- Gives a screw terminal a second connection: a push-on receptacle for 6.3 × 0.8 blades, 8 long, up to 20 A.
- Datum: rear face of the terminal's copper bar; distances rearward, z from the housing's floor. Sizes in mm.
- Bar: 10.4 wide, flat from z 3.6 to 7.4. Behind it 0.9 is free, 10.6 wide up to z 11.1. The part is joined to it before both enter the housing from the front.
- Way in: 9.9 wide up to z 6.15, ending at 8.95; above that, 6.8 wide up to z 14.3.
- Well above: 8.4 wide, rim at z 26. Live metal stays 12 below the rim, away from fingers.
- Floor: a barb, 3.4 wide and 0.9 high, has its upright face at 5.45. It must hold bar and part against 80 N toward the front. The floor is open, 5.6 wide, around and behind it.
- Receptacle: 80 N downward when pushed on; its pull must not lift the part.
- 140,000 a year.

The receptacle fixes the blade at 6.3 × 0.8 mm, so this is a separate 0.8 mm part. It is stamped in CuCr1Zr, laser-welded to the bar, and tinned with it afterwards so that the seam is covered. At the 1.7 mm detent hole 3.7 mm² remain, and 20 / 3.7 = 5.4 A/mm².

From the side it is a U with a flat base. One leg lies against the bar's flat back for the weld. The other becomes the blade, whose tip ends at z 14, 12 mm under the rim.

The base is 9.6 mm wide. It bridges the 5.6 mm opening and rests on 2 mm of floor at each side, which takes the push of the receptacle. The same width forms shoulders under the blade. They reach 0.6 mm under each edge of the well, so pulling off a receptacle does not lift the tab.

A 4.2 × 2.6 mm hole in the base drops over the barb. Its rear edge meets the barb after 0.2 mm and takes the 80 N.

CAD program (build123d, mm):

```python
"""Flat tab. A tapping for 20 A at most, on the bar's back; its shoulders lie under the well's lower edges and take the receptacle's pull.

Here y runs toward the front; the bar's rear face is at y 20.65 and the housing's floor at z 2.
"""

from build123d import *

SNAP_PLAY = 0.2
LANCE_W = 3.6
LANCE_Y = 15.2
SCREW_Y = 29.5
CAGE_L = 10
CAGE_T = 2
WIRE_ROOM = 5
CAGE_PLAY = 0.25
FLOOR_Z = 2
BAR_T = 2
BAR_R = 1.6
TAB_Y, TAB_ROOT, TAB_BASE_W, CATCH_L = 12.2, 8, 9.6, 2.6
TAB_W, TAB_T, TAB_L, TAB_HOLE, TAB_CHAMFER = 6.3, 0.8, 8, 1.7, 0.9  # flat tab DIN 46244, 6.3 x 0.8


def strip(points, thickness, radius):
    """The section of a bent strip, from the corners of its middle line."""
    with BuildSketch() as section:
        with BuildLine():
            FilletPolyline(*points, radius=radius + thickness / 2)
        trace(line_width=thickness)
    return section.sketch


def outline(*points):
    with BuildSketch() as area:
        with BuildLine():
            Polyline(*points, close=True)
        make_face()
    return area.sketch


def symmetric(*half):
    """An outline from its right half."""
    return outline(*half, *[(-x, y) for x, y in reversed(half)])


def flat_tab(length):
    """A 6.3 tab with its detent hole, hanging from its tip at the origin."""
    with BuildSketch() as blade:
        add(symmetric((TAB_W / 2, -length), (TAB_W / 2, -TAB_CHAMFER), (TAB_W / 2 - TAB_CHAMFER, 0)))
        with Locations((0, -TAB_L / 2)):
            Circle(TAB_HOLE / 2, mode=Mode.SUBTRACT)
    return blade.sketch


CAGE_Z = FLOOR_Z + BAR_T
CAGE_BACK = SCREW_Y - CAGE_L / 2 - CAGE_PLAY
BAR_TOP = CAGE_Z + CAGE_T + WIRE_ROOM + BAR_T
BAR_BACK = CAGE_BACK - BAR_R - BAR_T
TAB_TOP = TAB_ROOT + TAB_L
TAB_BASE_Z = FLOOR_Z + 0.15 + TAB_T / 2
TAB_PATH = [(BAR_BACK - TAB_T / 2, BAR_TOP - BAR_T - BAR_R), (BAR_BACK - TAB_T / 2, TAB_BASE_Z), (TAB_Y, TAB_BASE_Z), (TAB_Y, TAB_ROOT)]
CATCH_W, CATCH_Y = LANCE_W + 0.6, LANCE_Y - SNAP_PLAY + CATCH_L / 2

with BuildPart() as tab:
    with BuildSketch(Plane.YZ):
        add(strip(TAB_PATH, TAB_T, TAB_T))
    extrude(amount=TAB_BASE_W / 2, both=True)
    with BuildSketch(Plane.XZ.offset(-TAB_Y)):
        with Locations((0, TAB_TOP)):
            add(flat_tab(TAB_L))
    extrude(amount=TAB_T / 2, both=True)
    with Locations((0, CATCH_Y, TAB_BASE_Z)):
        Box(CATCH_W, CATCH_L, 2 * TAB_T, mode=Mode.SUBTRACT)

result = tab.part
```
